- Small plug that closes the air selector in a pump head. One face squeezes the Schrader gasket; the other is a valve seat.
- Datum: the gasket face; heights run into the housing.
- Housing, acetal: 10.7 mm outside, end face at 1 mm. Its bore is 8.8 mm at the mouth, 8.2 mm from 1.5 to 3.2 mm, and 6.5 mm above that.
- Gasket: 9 mm outside, 6.2 mm bore, pushes back with about 110 N.
- Shuttle: a pin up to 3.1 mm thick passes through the plug with air beside it. A 2.5 x 1 O-ring round the pin must land and seal at 3.4 mm.
- Chamber pressure 5.5 bar. The joint has to be airtight and is never opened.
- One per pump, 100,000 a year.

An airtight joint that is never opened suits an ultrasonic weld, and the housing is acetal, so the plug is acetal as well. A band 8.5 mm across and 1.5 mm long melts into the 8.2 mm bore and makes the seal, with no extra ring. An 8.1 mm pilot ahead of it centres the plug first.

The gasket pushes the plug inwards. A 1 mm flange, 10.7 mm across like the housing, rests on the housing's end and takes that load. The weld only resists the air: 0.55 × 52.8 = 29 N over the 1.25 mm of band that melts, 32 mm², less than 1 MPa.

The seat is the flat end of a 6.3 mm spigot at 3.4 mm, round a 3.3 mm hole that clears the pin. It is moulded along its axis and parted at the flange, so the parting line stays away from seat and weld band.

The part in FreeCAD (millimetres):

```python
"""Seat plug. The Schrader ram, with a weld band, a pilot and the Schrader seat on its spigot."""

import FreeCAD as App
import Part
from FreeCAD import Vector

JOINT_FLOOR = 6.3
JOINT_BORE = 8.2
PILOT_D = JOINT_BORE - 0.1
WELD_BITE = 0.3
WELD_L = 1.5
SCHRADER_D = 11
PLUG_T = 1
PLUG_L = 3.4
SEAT_D = 3.3


def turned(*outline):
    """Revolves an outline of (place, diameter) points about the X axis."""
    points = [Vector(x, d / 2, 0) for x, d in outline]
    face = Part.Face(Part.makePolygon(points + points[:1]))
    return face.revolve(Vector(0, 0, 0), Vector(1, 0, 0), 360)


band = PLUG_T + WELD_L
pilot = band + 0.4
plug = turned((0, SEAT_D + 0.1), (0, SCHRADER_D - 0.3), (PLUG_T, SCHRADER_D - 0.3), (PLUG_T, JOINT_BORE + WELD_BITE),
              (band, JOINT_BORE + WELD_BITE), (band + 0.1, PILOT_D), (pilot, PILOT_D), (pilot, JOINT_FLOOR), (PLUG_L, JOINT_FLOOR),
              (PLUG_L, SEAT_D))

result = plug
Part.show(result)
```
